Inside a robot's forearm, two servos tilt the hand through push rods, and each needs a small crank; with two arms that is 400 a year. The servo's horn is 20 mm across, with four M2 threads 5 mm deep on a 12 mm circle, and stalls at 4.1 N·m. The rod's ball stud has an M4 thread 4 mm long, belongs 16 mm from the horn's axis, in line midway between two of the screws, and carries its ball 9 mm off the crank's face. The crank swings 70° to both sides over a frame plate that lies 1 mm below the horn's face, and the neighbouring horn's axis is 30 mm away on the side opposite the rod.

The piece is flat, so it is laser cut from 4 mm 6061-T6 sheet, and its holes are drilled and tapped in a jig. With no step underneath, it swings 1 mm above the frame plate.

The thickness matches the stud's 4 mm thread. It also suits M2 × 8 cap screws, which reach 4 mm into the horn's 5 mm.

The outline joins a 20 mm disc, the size of the horn, to an eye of 5.5 mm radius by tangents. Two such discs on axes 30 mm apart keep 10 mm between them.

At stall in the middle of the swing, where the crank is square to the rod, the rod pulls with 4.1 / 0.016 = 256 N. Just outside the screws, 8 mm from the axis, the arm is 16 mm wide and sees 12 MPa in bending. The ball, 11 mm off the sheet's middle, adds 256 × 11 / (0.28 × 16 × 4²) = 39 MPa in twist. The screws are the weaker link: each takes 4.1 / (4 × 0.006) = 171 N across it from the torque and 256 / 4 = 64 N from the pull, which makes 221 N on the two beside the rod. With friction of 0.15, a screw of class 12.9 clamps with 1.5 kN and holds 225 N; one of class 8.8 clamps with 0.9 kN and would slip. So they must be of class 12.9, tightened fully on clean, dry faces and locked.

Toward the ends of the swing the crank does not safely bear a full stall, so it relies on a torque limit in the servo. Without one, at 70° the rod would pull with 256 / cos 70° = 749 N, 704 N of it along the arm. Beside the stud's collar, where the arm is 14 mm wide, this bends the sheet with 704 × 11 / (14 × 4² / 6) = 207 MPa, too near the 240 MPa at which 6061-T6 yields, and a screw would take 350 N and slip. The designer of the wrist's control is therefore asked to let the servo's torque limit fall with the rod's lever about the horn's axis, from 4.1 N·m at 16 mm in the middle to 1.4 N·m at 5.5 mm, which is at 70°. That holds the rod to 256 N throughout. At 70° the sheet then sees 256 × sin 70° × 11 / (14 × 4² / 6) = 71 MPa, and nowhere in the swing does a screw take more than 224 N.

The model, in build123d:

```python
"""Wrist crank."""

import functools
import math
from typing import NamedTuple
from build123d import *

WRIST_DROP = 158
UP = (0, 0, 1)
HERE = Location()


def toward(at, way, across=None):
    """A place whose z axis points along way, and its x axis along across."""
    return Plane(at, x_dir=across, z_dir=way).location


def polar(r, angle, z=0):
    return (r * math.cos(math.radians(angle)), r * math.sin(math.radians(angle)), z)


def rod(d, z0, z1, spot=HERE):
    return Solid.make_cylinder(d / 2, z1 - z0, Plane.XY.offset(z0)).moved(spot)


def oblong(x0, x1, y0, y1, r):
    with BuildSketch() as flat:
        with Locations(((x0 + x1) / 2, (y0 + y1) / 2)):
            RectangleRounded(x1 - x0, y1 - y0, r)
    return flat.sketch.face()


def hull(*discs):
    """The outline round two discs (x, y, radius)."""
    (x0, y0, r0), (x1, y1, r1) = discs
    along = math.degrees(math.atan2(y1 - y0, x1 - x0))
    side = math.degrees(math.acos((r0 - r1) / math.hypot(x1 - x0, y1 - y0)))
    a = [Vector(x0, y0) + polar(r0, along + t) for t in (side, 180, -side)]
    b = [Vector(x1, y1) + polar(r1, along + t) for t in (-side, 0, side)]
    return Face(Wire([Edge.make_three_point_arc(*a), Edge.make_line(a[2], b[0]), Edge.make_three_point_arc(*b), Edge.make_line(b[2], a[0])]))


def profile(*corners):
    """Half a section of a round piece, on the XZ plane: corners (r, z) or (r, z, chamfer)."""
    points = []
    for before, c, after in zip(corners[-1:] + corners[:-1], corners, corners[1:] + corners[:1]):
        here = Vector(c[0], 0, c[1])
        points += [here + (Vector(n[0], 0, n[1]) - here).normalized() * c[2] for n in (before, after)] if len(c) > 2 else [here]
    return Face(Wire.make_polygon(points))


def turned(*corners, spot=HERE):
    return Solid.revolve(profile(*corners), 360, Axis.Z).moved(spot)


def cut(*tools):
    add(list(tools), mode=Mode.SUBTRACT, clean=False)


CAP = "ISO4762"
SUNK = "ISO10642"
CLEARANCE = {2: 2.4, 2.2: 2.6, 2.5: 2.9, 2.9: 3.4, 3: 3.4, 4: 4.5, 5: 5.5, 6: 6.6, 8: 9}


class Fixing(NamedTuple):
    """Screws of one size. A seat lies on the face of the threaded piece, its z axis toward the head; grip is what the screw clamps."""

    kind: str
    d: float
    length: float
    grip: float
    seats: list

    def moved(self, spot):
        return self._replace(seats=[spot * seat for seat in self.seats])

    def seen_from(self, spot):
        return self.moved(spot.inverse())

    def some(self, first, count):
        return self._replace(seats=self.seats[first : first + count])


def fixing(kind, d, length, grip, way, points):
    return Fixing(kind, d, length, grip, [toward(p, way) for p in points])


def cleared(fix, sunk=0):
    """Clearance holes, countersunk for such heads, or counterbored sunk deep."""
    r, head = CLEARANCE[fix.d] / 2, 1.12 * fix.d if fix.kind == SUNK else math.ceil(1.9 * fix.d + 0.6) / 2
    top = [(r, fix.grip - head + r), (head, fix.grip), (0, fix.grip)] if fix.kind == SUNK else [(r, fix.grip), (head, fix.grip), (head, fix.grip + sunk), (0, fix.grip + sunk)] if sunk else [(r, fix.grip), (0, fix.grip)]
    return [turned((0, -0.1), (r, -0.1), *top, spot=seat) for seat in fix.seats]


CORNERS = (45, 135, 225, 315)


class Linkage(NamedTuple):
    """A bought push rod with a ball stud at each end; the key sockets in the balls are left out"""

    ball: float
    eye: float  # width
    neck: float
    collar: float
    stud: float  # thread
    threaded: float
    reach: float  # from the stud's collar to the ball's middle
    upper: tuple
    lower: tuple

    @property
    def length(self):
        return math.dist(self.upper, self.lower)


class Servo(NamedTuple):
    name: str
    width: float
    length: float
    depth: float
    axis: float  # from the end of the case
    horn: float
    horn_high: float
    horn_screw: float

    def case_fix(self, grip, length):
        return fixing(CAP, 2.5, length, grip, UP, [(self.length - self.axis - 7, s * (self.width / 2 - 4), 0) for s in (-1, 1)])

    def horn_fix(self, grip, length):
        return fixing(CAP, self.horn_screw, length, grip, UP, [polar(self.horn / 2 - 4, a, self.horn_high) for a in CORNERS])

    def plan(self, play=0):
        return oblong(-self.axis - play, self.length - self.axis + play, -self.width / 2 - play, self.width / 2 + play, 4 + play)


WRIST_SERVO = Servo("Wrist", 28.5, 46.5, 34, 11.25, 20, 5, 2)
WRIST_CRANK = 16  # the servo's torque limit must fall with the rod's lever, to 1.4 N m at 70 degrees of swing, to hold the rod to 256 N
WRIST_SERVO_AT = (15, -72)
GIMBAL, WRIST_LUG = (17, 10.1, 6), 7  # half length, half depth, half height; width of a lug with its play
WRIST_ROD = Linkage(11, 4, 5.5, 8, 4, 4, 9, (WRIST_SERVO_AT[0] + WRIST_CRANK, 19, WRIST_SERVO_AT[1]), (GIMBAL[0] + WRIST_LUG / 2, 19, -WRIST_DROP))  # in the middle of the swing, a stalled servo bends the neck with 110 MPa
WRIST_HORN_FIX = WRIST_SERVO.horn_fix(4, 8)


@functools.cache
def make_wrist_crank():
    with BuildPart() as crank:
        extrude(hull((0, 0, WRIST_SERVO.horn / 2), (0, WRIST_CRANK, 5.5)), 4, dir=UP)
        cut(*cleared(WRIST_HORN_FIX.moved(Pos(0, 0, -WRIST_SERVO.horn_high))), rod(WRIST_ROD.stud, 0, 4, Pos(0, WRIST_CRANK)))
    return crank.part


result = make_wrist_crank()
```
